Two lenses stand one behind the other in a 23.83 to 23.85 mm bore, and this part sets the distance between them. The facing surfaces are both convex, with radii of 46 mm and 20 mm, and their vertices must be 0.5 mm apart. A clamp force of 40 N at assembly passes through the stack. On their far sides, one lens is pressed on a 22.5 mm circle and the other rests on a flat seat from 20.5 to 23.2 mm across, so both must be touched on the 22.5 mm circle here too, or they bend. Light up to 22.1 mm across passes through, and none may glare off the part. It is dropped in by hand at a rate of 50,000 a year and lives dry at 5 to 40 °C.

The length follows from the two lens faces. At 22.5 mm across they fall back 1.40 mm and 3.46 mm from their vertices, so the spacer is 0.5 + 1.40 + 3.46 = 5.36 mm long.

The bore is 22.1 mm, as the light needs. A 0.2 mm chamfer at each end opens it to 22.5 mm, and that edge is what touches the glass. Both ends are alike, so it cannot go in the wrong way round. The outside is 23.75 mm, loose in the bore, because the lenses centre themselves there and the spacer need not. It has a closer limit than the general ±0.1 mm, or the largest, at 23.85 mm, would bind in a 23.83 mm bore: ±0.05 mm after anodising leaves at least 0.03 mm of play.

The wall is 0.8 mm. At the chamfered ends 0.5 mm of it remains, where 40 N averages about 1 MPa. It is turned from aluminium 6061-T6 with both seats cut in one chucking, since a wedge would tilt a lens. Matte black anodising dulls the bore.

CAD program (build123d, mm):

```python
"""Spacer. Both ends are alike: it goes in either way round."""

import math
from build123d import *

BODY_L = 30.5
LIP_T = 1
EDGE_BREAK = 0.1
LENS_D = 23.8  # +0 -0.02
LENS_BORE = LENS_D + 0.05
FIELD_R, FIELD_T = 46, 5  # both faces alike: it goes in either way round
AIR_GAP = 0.5
CROWN_R = 20
CROWN_T = 8
FLINT_T = 2.5
SEAT_D = 22.5  # both ends touch the glass on this circle
SPACER_D = LENS_BORE - 0.1  # +0.05 -0.05 after anodising, so that the largest stays loose in the bore
SPACER_BORE = 22.1
SPACER_CHAMFER = (SEAT_D - SPACER_BORE) / 2


def sag(radius, d):
    """Height of a lens face over its vertex, on the circle of diameter d."""
    return radius - math.copysign(math.sqrt(radius**2 - d**2 / 4), radius)


LIP_Z = BODY_L - LIP_T
FLINT_Z = LIP_Z - FLINT_T
CROWN_Z = FLINT_Z - CROWN_T
FIELD_Z = CROWN_Z - AIR_GAP - FIELD_T
SPACER_Z = FIELD_Z + FIELD_T + sag(-FIELD_R, SEAT_D)
SPACER_L = CROWN_Z + sag(CROWN_R, SEAT_D) - SPACER_Z
UP = (Align.CENTER, Align.CENTER, Align.MIN)


def rim(part, d, z):
    """The round edge of diameter d at height z."""
    return [e for e in part.edges().filter_by(GeomType.CIRCLE) if abs(2 * e.radius - d) + abs(e.arc_center.Z - z) < 1e-4]


with BuildPart() as spacer:
    Cylinder(SPACER_D / 2, SPACER_L, align=UP)
    Hole(SPACER_BORE / 2)
    chamfer(rim(spacer, SPACER_BORE, 0) + rim(spacer, SPACER_BORE, SPACER_L), SPACER_CHAMFER)
    chamfer(rim(spacer, SPACER_D, 0) + rim(spacer, SPACER_D, SPACER_L), EDGE_BREAK)

result = spacer.part
```
